Driven from either end, this shaft turns an indexer's cam steadily in an oil-filled case. From the cam's middle, both ways alike: the cam has a 46 mm bore, ends at 50 and takes a 14 x 9 x 56 key; M45 x 1.5 slotted nuts, 10 wide, with 6 mm washer tabs clamp it; taper bearings of 35 mm bore, 18 wide, sit from 74; 35 mm lip seals run at 96 to 103; and customer ends of 25 h6 reach from 108 to 165, with 7 mm keyways 4.1 deep and 45 long that show the cam's angle from outside. Each end takes 294 N m and a 3,040 N pull at its middle, everything but the cam must slide in through a 78 mm bore, and 400 are made a year.

The end keyway governs strength. It leaves a 20.9 mm circle, where 294 N m gives 164 MPa in shear and about 290 MPa combined with the pull's bending. Heat-treated 42CrMo4 carries that with margin and takes induction hardening on the seal tracks.

The shaft is turned from bar and steps down from the middle to both ends, so cam, nuts and bearings all slide on in order. The cam seat is 45.98 mm and the threads run out into 42.5 mm necks. Each neck ends in a shoulder at 74 mm that takes the cam's thrust into the bearing.

The bearing seat is 35.02 mm, but the seal track outside it only 34.9, so the ring passes over the track without scratching it. All keyways lie in one line, which lets a fitter read the cam's position at the shaft end. A shallow slot through each thread holds the washer's tab.

The part in build123d (millimetres):

```python
"""Input shaft."""

from build123d import *

FIT = 0.02
INPUT_BEARING = (35, 62, 18, 14)
CAM_NUT = (45, 65, 56, 10, 6, 2.5)  # KM9: thread, outside, face, width, slot, its depth
CAM_WASHER = (69, 1.25, 6)  # MB9: outside, thickness, inner tab
TAB_SLOT_H = 3
KEY_W = 14
KEY_H = 9
KEY_L = 56
KEY_SEAT = 5.5
CAM_BORE = 46
SHAFT_L, END_D, END_L, JOURNAL_D = 330, 25, 57, INPUT_BEARING[0]
KEYWAY_W, KEYWAY_H, KEYWAY_L = 7, 4.1, 45
CAM_SEAT, SEAT_X, THREAD_X, CONE_X, NECK_D = CAM_BORE - FIT, 44, (48, 66), 74, 42.5
CONE_SEAT, LIP_TRACK = JOURNAL_D + 0.02, JOURNAL_D - 0.1  # m5 and h11: the cone passes clear over the seal's track
COLLAR_X, CUP_X = SHAFT_L / 2 - END_L, CONE_X + INPUT_BEARING[2]
END_KEYWAY = (END_D / 2 - KEYWAY_H, SHAFT_L / 2, 2 * KEYWAY_L, KEYWAY_W)  # floor, middle, length and width of the cutter's sweep
CAM_KEYWAY = (CAM_BORE / 2 - KEY_SEAT, 0, KEY_L, KEY_W)
TAB_KEYWAY = (CAM_NUT[0] / 2 - TAB_SLOT_H, CONE_X, 2 * (CONE_X - SEAT_X - 1), CAM_WASHER[2])
SHAFT_HALF = [(CAM_SEAT, SEAT_X, (CAM_SEAT - CAM_NUT[0]) / 2), (NECK_D, SEAT_X), (NECK_D, THREAD_X[0]), (CAM_NUT[0], THREAD_X[0]),
              (CAM_NUT[0], THREAD_X[1] - 1.25), (NECK_D, THREAD_X[1]), (NECK_D, CONE_X), (CONE_SEAT, CONE_X, -0.8),
              (CONE_SEAT, CUP_X), (LIP_TRACK, CUP_X + 1), (LIP_TRACK, COLLAR_X, 0.8), (END_D, COLLAR_X, -1), (END_D, SHAFT_L / 2, 1)]


def turned(rows, plane=Plane.XZ):
    with BuildPart() as part:
        with BuildSketch(plane) as half:
            Polygon(*[(d / 2, z) for d, z, *_ in rows], align=None)
            for d, z, size in (row for row in rows if len(row) == 3):
                (chamfer if size > 0 else fillet)(half.vertices().sort_by_distance((d / 2, z, 0))[0], abs(size))
        revolve(axis=Axis(plane.origin, plane.y_dir))
    return part.part


def both_ends(half):
    return [(d, -z, *edge) for d, z, *edge in half[::-1]] + half


with BuildPart() as shaft:
    add(turned(both_ends(SHAFT_HALF + [(0, SHAFT_L / 2)]), Plane.YX))
    for floor, x, length, width in (END_KEYWAY, CAM_KEYWAY, TAB_KEYWAY):
        with BuildSketch(Plane.XY.offset(floor)), Locations((-x, 0), (x, 0)):
            SlotOverall(length, width)
        extrude(amount=KEY_H, mode=Mode.SUBTRACT)

result = shaft.part
```
